A wafer robot's arm is driven by two pinned steel bands, each 13 mm wide and 0.15 mm thick, on a pitch diameter of 48 mm. One band ends on a pulley; the other ends on this ring, which sits just above that pulley on its 35.96 mm hub and must be turned against it to draw both bands taut, then be locked so that nothing relies on friction. From the ring's foot and axis, the band lies at z 0 to 13 and ends in a 3 mm pin. The hub has a flat 11 mm from the axis, facing +y, in a slot 6 mm high at z 18.5, and keys can reach it only along y, at x ±11. Drive torque peaks at 20 N m. A wall stands 25.5 mm from the axis. High vacuum; 300 a year.

Two M5 set screws side by side answer the locking need. They are threaded through the ring at x ±11 and bear on the hub's flat. One winds the ring round; the other is then driven against the flat and holds it by form.

At 20 N m a screw pushes with 20 / 0.011 = 1.8 kN; one 8 mm long has just under 5 mm of thread in the ring. That is why the ring is 7075 rather than a softer aluminium. It is turned from tube, and the cross holes are made in a jig.

The bore is 36 mm and the rim 47.85, so that the middle of the band's thickness runs on 48 mm. With its band on, the ring still clears the wall by over 1 mm. It is 24 mm high: the band takes the lower 13, and the screws sit above it, where a key can reach them.

Two 3.1 mm holes break through the rim on opposite sides, and one of them holds the band's pin.

The model, in CadQuery:

```python
"""Tension ring. One screw winds it against its pulley and draws both bands taut; the other is then locked against the first, so nothing rests on friction."""

import cadquery as cq

LEAD_IN = 0.5
HUB_PULLEY_D = 48
SPINDLE_PULLEY_HUB = 36
TENSION_RING_T = 24
JACK_X = 11
JACK_FLAT = 11
JACK_Z = 18.5
plies, ply = 2, 0.075

JACKS = [(-JACK_X, JACK_Z), (JACK_X, JACK_Z)]

rim = HUB_PULLEY_D - plies * ply
bead_d = 3
bead_r = rim / 2 - 0.42 * bead_d

ring = (
    cq.Workplane("XY")
    .circle(rim / 2)
    .circle(SPINDLE_PULLEY_HUB / 2)
    .extrude(TENSION_RING_T)
    .faces("<Z")
    .edges(cq.selectors.RadiusNthSelector(0))
    .chamfer(LEAD_IN)
    .faces(">Z")
    .edges(cq.selectors.RadiusNthSelector(-1))
    .chamfer(0.3)
)

# Two holes that open through the rim; one of them holds the pin at the band's end.
anchors = (
    cq.Workplane("XY")
    .pushPoints([(0, bead_r), (0, -bead_r)])
    .circle((bead_d + 0.1) / 2)
    .extrude(TENSION_RING_T)
)

jacks = (
    cq.Workplane("XZ", origin=(0, HUB_PULLEY_D / 2, 0))
    .pushPoints(JACKS)
    .circle(5 / 2)
    .extrude(HUB_PULLEY_D / 2 - JACK_FLAT)
)

result = ring.cut(anchors).cut(jacks)
```
